The hinged hood over a pipe saw needs a side wall left and right: 200 pieces a year, preferably all alike.

Measure radii and angles from the saw's axis, angles up from the horizontal, and depth from the hood face's inner side. The face is a 5 mm steel plate of 118 mm radius, cut off straight 38 mm below the axis.

With the hood shut, the wall must close the side between the face and a fixed baffle, whose rim has a radius of 110 mm and lies 35 to 38 mm deep. A fixed band of 115 mm inner radius starts at 15 degrees and goes on upward. Adjustable flaps pass outside at 119 mm. The machine's wheels begin 46 mm deep. The heads of their bolts reach out to 39.6 mm deep, and with the saw fully lowered their tops lie 39.7 mm under its axis.

The hood is opened by hand at every cutter change, outdoors, and must not scrape. It swings out and up about a level hinge across its top, 127 mm above the saw's axis and 27 mm deep.

Between the baffle's rim at 110 mm and the band at 115 mm there is room for one 3 mm sheet with 1 mm on each side. That fixes the radii at 111 and 114 mm. The flaps then pass 5 mm outside.

The wall is 44 mm wide. It reaches 6 mm past the baffle, so there is no straight way in behind the teeth, and it ends 2 mm short of the wheels.

Its arc runs from -19 to 12.5 degrees. The lower end lies 37.1 mm under the axis, just inside the face's straight edge. The wall reaches 4.4 mm past the ends of the wheels' bolts, but its lower end stays 2.6 mm above their heads. The upper end stops 2.5 degrees before the band. Half a degree would clear it only while the hood is shut: as the hood opens, the upper outer corner would rise 3.8 mm on its way out, reach a radius of 115.0 mm and scrape the band's front edge. From 12.5 degrees it rises 3.6 mm, which leaves 1.5 mm in the swing. When shut, there is a slot of 5 mm, too narrow for a finger.

The piece is a plain rolled strip with square ends, so the same one turned over serves the other side. S235 is laser cut, rolled, welded to the hood's face and painted with it. Press tools would not pay for 200 a year.

The part in FreeCAD (millimetres):

```python
"""Hood skirt."""

import math
import FreeCAD as App
import Part
from FreeCAD import Vector

GUARD_T = 3
SKIRT_W = 44
SKIRT_R = 114
SKIRT_ARC = (-19, 12.5)  # the upper end passes under the guard's band as the hood swings open


def polar(radius, angle):
    return Vector(radius * math.cos(math.radians(angle)), radius * math.sin(math.radians(angle)), 0)


def sector(inner, outer, start, end):
    """A piece of a ring, between two angles."""
    middle = (start + end) / 2
    edges = [
        Part.LineSegment(polar(inner, start), polar(outer, start)).toShape(),
        Part.Arc(polar(outer, start), polar(outer, middle), polar(outer, end)).toShape(),
        Part.LineSegment(polar(outer, end), polar(inner, end)).toShape(),
        Part.Arc(polar(inner, end), polar(inner, middle), polar(inner, start)).toShape(),
    ]
    return Part.Face(Part.Wire(edges))


result = sector(SKIRT_R - GUARD_T, SKIRT_R, *SKIRT_ARC).extrude(Vector(0, 0, SKIRT_W))
Part.show(result)
```
